- Grip by which finger and thumb lift a hinged battery door on a robot's deck, also with gloves on.
- The door is 6 ± 0.25 mm thick and weighs 0.3 kg. The grip stands 131 mm from the hinge line; the door's weight acts about 72 mm from it.
- The door offers two rectangular holes, 22 mm apart along the grip. Each is 7.8 mm long and 6.7 mm wide.
- Screws in the kit: No. 8 thread-forming, 4.2 mm over the thread, 12.7 mm long. Their heads can only sit under the door.
- Sun, rain and mud.
- 500 a year, too few for a tool.

Lifting takes only 0.3 x 9.81 x 72 / 131 = 1.6 N, so the hand decides the size, not the load. An upright piece of 6 mm ABS, 39 mm long and 12 mm high, gives finger and thumb a flat face each. The upper corners are cut by 5 mm and rounded, to be kind to gloves and sleeves. It is routed from sheet, without a tool.

Two tabs, 7.6 mm wide, drop into the door's holes. They are 5.6 mm long and end inside even the thinnest door, so that the screw head pulls on the door and not on the tab.

Each tab is split by a 3.2 mm slit in which the 4.2 mm screw cuts its thread. The screw reaches 6.7 mm above the door's upper face, and the slit runs 7.5 mm up, so the tip never wedges the end. Above it 4.5 mm of solid grip remain.

CAD program (build123d, mm):

```python
"""Handle."""

from build123d import *

PLATE = 6
ROUTED_R = 1.6  # inside corners and the reliefs beside tabs, for a 3 mm cutter
TAB_W, TAB_H = 7.6, 5.6  # they end below the face of the thinnest sheet
SLIT_W, SLIT_DEPTH = 3.2, 7.5
HANDLE_L = 39
HANDLE_H = 12
HANDLE_CHAMFER = 5
HANDLE_TAB_Y = 11
SIGNS = (-1, 1)


def slits(places, depth):
    with Locations(*places):
        SlotOverall(2 * depth, SLIT_W, rotation=90, mode=Mode.SUBTRACT)


def split_tabs(places):
    """A pair of prongs at each place, pointing along its y, with a relief at each root so that the shoulder seats."""
    half, lead = TAB_W / 2, 0.5
    with Locations(*places):
        Polygon((-half, 0), (half, 0), (half, TAB_H - lead), (half - lead, TAB_H), (lead - half, TAB_H), (-half, TAB_H - lead), align=None)
        with GridLocations(TAB_W + 2 * ROUTED_R, 0, 2, 1):
            Circle(ROUTED_R, mode=Mode.SUBTRACT)
    slits(places, SLIT_DEPTH)


def at(x, y, angle=0):
    return Location((x, y), angle)


with BuildPart() as handle:
    with BuildSketch() as side:
        Rectangle(HANDLE_L, HANDLE_H, align=(Align.CENTER, Align.MIN))
        chamfer(side.vertices().group_by(Axis.Y)[-1], HANDLE_CHAMFER)
        fillet([v for v in side.vertices() if v.Y > 0], 2)
        split_tabs([at(s * HANDLE_TAB_Y, 0, 180) for s in SIGNS])
    extrude(amount=PLATE)

result = handle.part
```
